We need a shelf for the electronics in the middle of a drone's body. It also ties the walls around it together.

Datum: x forward, y left, z up.
- Side walls: inner faces at y ±62, 3 mm thick, with slots 16.2 long and 3.2 high at x -100, -15 and 75.
- Bulkheads: faces at x -147 and x 120, 3 mm thick, with slots of the same size at y ±36.
- All slots are centred on z 137.5.
- A camera below reaches z 130, between x -7 and 57. Its lead must come up through the shelf at x -19, y -11.

On top go a flight controller of 85 x 44 mm on foam, and boxes of 58 x 35, 54 x 28 and 42 x 22 mm. All are serviced by hand through a door in the front bulkhead. Together they weigh 132 g, and flight loads reach 4.9 g. Build rate: 60 aircraft a year, one shelf each.

The load is small: 0.132 x 9.81 x 4.9 = 6.3 N. What matters is locating the walls and keeping the boxes in reach. A flat panel of 3 mm birch plywood, laser-cut, fits the slots as it is.

The panel measures 267 x 124 mm between the walls. Ten tabs, each 16 mm wide and 3 mm long, enter the slots: three on each side and two at each end. With 0.2 mm of play they set the frame square while the glue cures. The panel's underside at z 136 stays 6 mm above the camera.

The boxes fit side by side in the front 116 mm, which I leave solid, so nothing sits deeper than a hand can reach. Behind it, two windows of 61 x 96 and 64 x 96 mm with 12 mm corners take out weight. The front one spans x -60 to 4, so the camera's lead passes through it. A 12 mm bar between the windows keeps the side walls tied.

The model, in build123d:

```python
"""Avionics floor. All its units stand at the front, within a hand's length of the door in the front bulkhead; the camera's lead passes through the window behind them."""

from build123d import *

PLY = 3
SIDES = (1, -1)  # left, right
MAIN_BULKHEAD_X = 120
REAR_BULKHEAD_X = -150
FLOOR_HALF = 62
DECK_Z = 136
TAB = 16
FLOOR_TAB_Y = 36
SIDE_TABS_X = (-100, -15, 75)


def window(x0, x1, y0, y1, radius=0, mode=Mode.SUBTRACT):
    """A rectangle between two pairs of coordinates, cut from the sketch in hand."""
    with Locations(((x0 + x1) / 2, (y0 + y1) / 2)):
        if radius:
            RectangleRounded(abs(x1 - x0), abs(y1 - y0), radius, mode=mode)
        else:
            Rectangle(abs(x1 - x0), abs(y1 - y0), mode=mode)


def floor_tabs(x0, x1):
    with Locations(*((0, side * FLOOR_TAB_Y) for side in SIDES)):
        window(x0, x1, -TAB / 2, TAB / 2, mode=Mode.ADD)


x0, x1 = REAR_BULKHEAD_X + PLY, MAIN_BULKHEAD_X
with BuildPart() as floor:
    with BuildSketch(Plane.XY.offset(DECK_Z)):
        window(x0, x1, -FLOOR_HALF, FLOOR_HALF, mode=Mode.ADD)
        floor_tabs(x0 - PLY, x1 + PLY)
        with Locations(*((x, 0) for x in SIDE_TABS_X)):
            Rectangle(TAB, 2 * (FLOOR_HALF + PLY))
        for back, front in ((x0 + 14, -72), (-60, 4)):
            window(back, front, 14 - FLOOR_HALF, FLOOR_HALF - 14, 12)
    extrude(amount=PLY)

result = floor.part
```
